Welding current flows in a turning frame and must not leave through its tail bearing. This part separates the bearing's cast housing from the steel seat that carries it, and it still has to centre the bearing.

Measured from the housing's flange face:
- The housing has a spigot 110 mm in diameter and 12 mm long, and a flange 165 mm across.
- The seat has a 120 mm bore, chamfered 1 mm at its mouth, and a flat face. It may lie up to 6 mm from the flange.
- Four M10 screws on a 138 mm circle clamp the joint with 12 kN each. Insulating sleeves of 15.8 mm outside diameter line them and reach 3 mm past the flange face.

The bearing load is 5.6 kN, radial. Voltage stays below 120 V. The place is dusty and reaches 40 °C. 150 are needed a year.

The ring carries load and blocks current at once, so it needs a stiff insulator that creeps little under clamping. Phenolic laminate, turned from a ring of sheet, does this without a mould.

It has two walls. A flange 4 mm thick and 165 mm across lies under the housing. The sleeves reach 3 mm into it, so the screws are covered where they pass the joint. A collar about 5 mm thick fills the gap between the 110 mm spigot and the 120 mm bore. It is turned to 119.9 mm so that it slides in.

The collar runs 8 mm into the seat, level with the end of the spigot. The chamfers at its end and at the seat's mouth leave 6 mm of that to bear. There 5.6 kN on 110 × 6 mm gives 8.5 N/mm². The clamped face sees about 5 N/mm². Both are light for laminate.

Four 16 mm holes take the sleeves, and 1 mm chamfers lead the spigot and the collar in.

CAD program (OpenSCAD, mm):

```openscad
// Insulating ring.

$fn = 192;

LEAD_IN = 1;  // chamfer on spigots and bores
INSULATION_T = 4;
SLEEVE_HOLE = 16;
TAIL_SEAT_BORE = 120;
UNIT_D = 165;
UNIT_SPIGOT_D = 110;
UNIT_SPIGOT_L = 12;
UNIT_PCD = 138;

eps = 0.01;

// Places children on a pitch circle.
module ring_of(diameter, count, start = 0) {
    for (k = [0 : count - 1])
        rotate([0, 0, start + 360 * k / count])
            translate([diameter / 2, 0, 0])
                children();
}

module half_section() {
    bore_r = UNIT_SPIGOT_D / 2;
    spigot_r = (TAIL_SEAT_BORE - 0.1) / 2;

    polygon([
        [bore_r, -UNIT_SPIGOT_L],
        [spigot_r - LEAD_IN, -UNIT_SPIGOT_L],
        [spigot_r, -UNIT_SPIGOT_L + LEAD_IN],
        [spigot_r, -INSULATION_T],
        [UNIT_D / 2, -INSULATION_T],
        [UNIT_D / 2, 0],
        [bore_r + LEAD_IN, 0],
        [bore_r, -LEAD_IN],
    ]);
}

module ring() {
    difference() {
        rotate_extrude()
            half_section();
        ring_of(UNIT_PCD, 4, 45)
            translate([0, 0, -INSULATION_T - eps])
                cylinder(d = SLEEVE_HOLE, h = INSULATION_T + 2 * eps);
    }
}

ring();
```
